A powered prosthetic knee has its motor on the joint axis. This housing holds the stator, carries the joint's bearings outside, and passes the gear's reaction to a lever. z starts at its outer end face and runs toward the gear.

- Outside, inner rings: 60 mm bore at z 0 to 8; a 63.5 mm spacer to 12.5; two of 63.5 mm bore to 25.2, whose outer rings turn.
- Beyond z 25.2 a 74.8 mm bore turns round it.
- Stator: 60 mm diameter, z 13.5 to 26.5; windings reach from z 9 to 31.
- Rotor's tail bearing: 19 mm outside, z 2 to 7, with a 1 mm wave washer behind.
- End plate at z 30.5: 60.2 mm spigot, sixteen M2.5 on a 66.6 mm circle.
- Lever at z 0: 15 mm pilot, four M5 on a 50 mm circle at 45° to the upright, 3 mm dowel 25 mm below the axis.
- Motor leads: 9 mm hole, 22 mm behind the axis.
- Torque 89 N·m, held by a link that pulls on the lever 30 mm from the axis and square to it; up to 3.5 kN across the axis on the two 63.5 mm bearings; the housing and its inner rings warm by 30 K.
- 200 a year.

Stator and bearings share the same length, so little is left between them: 1.7 mm of wall over the 60 mm stator. I turn it from 7075-T6, which is strong at that thickness and leads the motor's heat to the bearings.

The journals have 0.01 mm of play when cold, so the rings slide on. At 30 K the 63.5 mm journal gains about 0.02 mm on steel and closes it. A 67 mm land stops the ring stack and touches only the inner rings.

The end floor is 8 mm thick, to give the lever's M5 screws full threads. 89 N·m at 25 mm radius puts 0.89 kN on each. The link's pull of 2.97 kN adds 0.74 kN to each, and the worst placed screw bears about 1.5 kN in all: 120 MPa across its core, which a steel screw bears easily. The other end opens into a 74 mm flange, 4.8 mm thick, where sixteen M2.5 screws share the torque at 167 N each. The stator goes in from this end to a shoulder and is bonded in a 60.06 mm bore.

The model, in FreeCAD:

```python
"""Motor housing.

z = 0 lies 28 mm from the outer end face, toward the gear, so the face is at z = -28. x points to the rear and y up.
"""

import math
import FreeCAD as App
import Part
from FreeCAD import Vector

LEAD_IN = 0.3
PUSH_FIT = 0.01
CHEEK_BEARING, THIN_BEARING = (60, 76, 8), (63.5, 76.2, 6.35)  # bore, outside, width; link pull and proof load put 4.8 kN on the first, which has crossed rollers
TAIL_BEARING = (10, 19, 5)
HOUSING_FACE, HOUSING_FLOOR, HOUSING_END = -28, -20, 2.5
SPACER_W = 4.5
MOTOR_CHEEK_INNER = HOUSING_FACE + CHEEK_BEARING[2]
THIN_BEARING_AT = [MOTOR_CHEEK_INNER + SPACER_W + k * THIN_BEARING[2] for k in range(2)]
BEARINGS_END = THIN_BEARING_AT[1] + THIN_BEARING[2]
TAIL_BEARING_AT = -26
FLANGE_R, FLANGE_AT, LAND_R = 37, -2.3, 33.5
STATOR_D = 60
STATOR_AT = -14.5
STACK = 13
SPIGOT_D = 60.2
LEAD_HOLE, LEAD_HOLE_D = (22, 0), 9
LEVER_DOWEL, LEVER_PILOT_D = (0, -25), 15


def polar(radius, count, start=0):
    return [(radius * math.cos(a), radius * math.sin(a)) for a in (math.radians(start + 360 * k / count) for k in range(count))]


PLATE_SCREWS = polar(33.3, 16, 11.25)
LEVER_SCREWS = polar(25, 4, 45)


def cylinders(d, centres, z0, z1):
    return [Part.makeCylinder(d / 2, z1 - z0, Vector(x, y, z0)) for x, y in centres]


def chamfered(profile):
    """A closed profile whose corners (r, z, size) are broken at 45 degrees."""
    points = []
    for k, p in enumerate(profile):
        for q in (profile[k - 1], profile[(k + 1) % len(profile)]) if len(p) == 3 else ():
            share = p[2] / math.dist(p[:2], q[:2])
            points.append((p[0] + (q[0] - p[0]) * share, p[1] + (q[1] - p[1]) * share))
        points += [p] if len(p) == 2 else []
    return points


def turned(profile):
    """Revolves a profile of (r, z) or (r, z, chamfer) about z."""
    points = [Vector(r, 0, z) for r, z in chamfered(profile)]
    face = Part.Face(Part.makePolygon(points + points[:1]))
    return face.revolve(Vector(0, 0, 0), Vector(0, 0, 1), 360)


HOUSING_R, JOURNAL_R = ((bearing[0] - PUSH_FIT) / 2 for bearing in (THIN_BEARING, CHEEK_BEARING))
JOURNAL_END = MOTOR_CHEEK_INNER + 0.3
HOUSING_OUTSIDE = [(JOURNAL_R, HOUSING_FACE, 0.5), (JOURNAL_R, JOURNAL_END), (HOUSING_R, JOURNAL_END, 0.5), (HOUSING_R, BEARINGS_END), (LAND_R, BEARINGS_END), (LAND_R, FLANGE_AT),
                   (FLANGE_R, FLANGE_AT, LEAD_IN), (FLANGE_R, HOUSING_END, LEAD_IN)]
HOUSING_INSIDE = [(LEVER_PILOT_D / 2, HOUSING_FACE), (LEVER_PILOT_D / 2, TAIL_BEARING_AT - 1), (TAIL_BEARING[1] / 2, TAIL_BEARING_AT - 1), (TAIL_BEARING[1] / 2, HOUSING_FLOOR, LEAD_IN),
                  (28.5, HOUSING_FLOOR, 1), (28.5, STATOR_AT), (STATOR_D / 2 + 0.03, STATOR_AT), (STATOR_D / 2 + 0.03, STATOR_AT + STACK - 1), (SPIGOT_D / 2, STATOR_AT + STACK),
                  (SPIGOT_D / 2, HOUSING_END, LEAD_IN)]

housing = turned(HOUSING_OUTSIDE + HOUSING_INSIDE[::-1])
housing = housing.cut(cylinders(2.5, PLATE_SCREWS, BEARINGS_END, HOUSING_END))
housing = housing.cut(cylinders(5, LEVER_SCREWS, HOUSING_FACE, HOUSING_FLOOR))
housing = housing.cut(cylinders(3, [LEVER_DOWEL], HOUSING_FACE, HOUSING_FLOOR))
housing = housing.cut(cylinders(LEAD_HOLE_D, [LEAD_HOLE], HOUSING_FACE, HOUSING_FLOOR))

result = housing
Part.show(result)
```
